- Six of these fill the float ring of a 17 kg drone and keep it buoyant even if the ring's skin cracks.
- 300 a year.
- Datum: the ring's axis, and the underside of its metal plate.
- The plate's rim is 6 mm thick and ends at radius 207. The segments carry it all round.
- Thin covers lie below z = 0 and above z = 34, and are bonded to the segments. The inner cover's wall stands at about radius 182.
- An LED tape is stuck round the outside at radius 291, from z = 18 to 28.
- Between two neighbours there must be room for a socket 9 mm wide, a lead, and drain water.
- Fresh and salt water, sun on a black skin.

Trapped air would be lost through one crack, so the core has to be solid and closed-celled. Rigid PVC foam takes up hardly any water where it is cut, and routing it from board needs no mould.

Sixths nest in a board far better than a ring 582 mm across with an empty middle. They also leave the gaps that the ring needs: 9 mm, parallel-sided, for socket, lead and drainage.

Each segment runs from radius 185 to 291 and is 34 mm high, so it meets both covers. A rebate 6 mm deep, out to radius 208, takes the plate's rim with 1 mm to spare, and leaves plate and foam flush below. Each piece displaces about 0.84 litre, or 5 litres for the ring.

CAD program (OpenSCAD, mm):

```openscad
// Float segment. A sixth of the ring's core, in rigid closed-cell foam, with a rebate for the plate's rim.

$fn = 360;

RING_H = 38;
SKIN = 2;
PLATE_T = 6;
PLATE_R = 207;
REBATE_R = PLATE_R + 1;
FLOATS = 6;
FLOAT_R = 291;
FLOAT_BORE_R = 185;
FLOAT_GAP = 9;
FLOAT_H = RING_H - 2 * SKIN;
FILLET_R = 3;
eps = 0.01;

function polar(r, angle) = [r * cos(angle), r * sin(angle)];

module float_outline() {
    half = 180 / FLOATS;
    reach = 2 * FLOAT_R;
    offset(r = FILLET_R) offset(delta = -FILLET_R)
        intersection() {
            difference() {
                circle(FLOAT_R);
                circle(FLOAT_BORE_R);
            }
            translate([FLOAT_GAP / 2 / sin(half), 0])
                polygon([[0, 0], polar(reach, -half), polar(reach, half)]);
        }
}

difference() {
    linear_extrude(FLOAT_H) float_outline();
    translate([0, 0, -eps]) cylinder(r = REBATE_R, h = PLATE_T + eps);
}
```
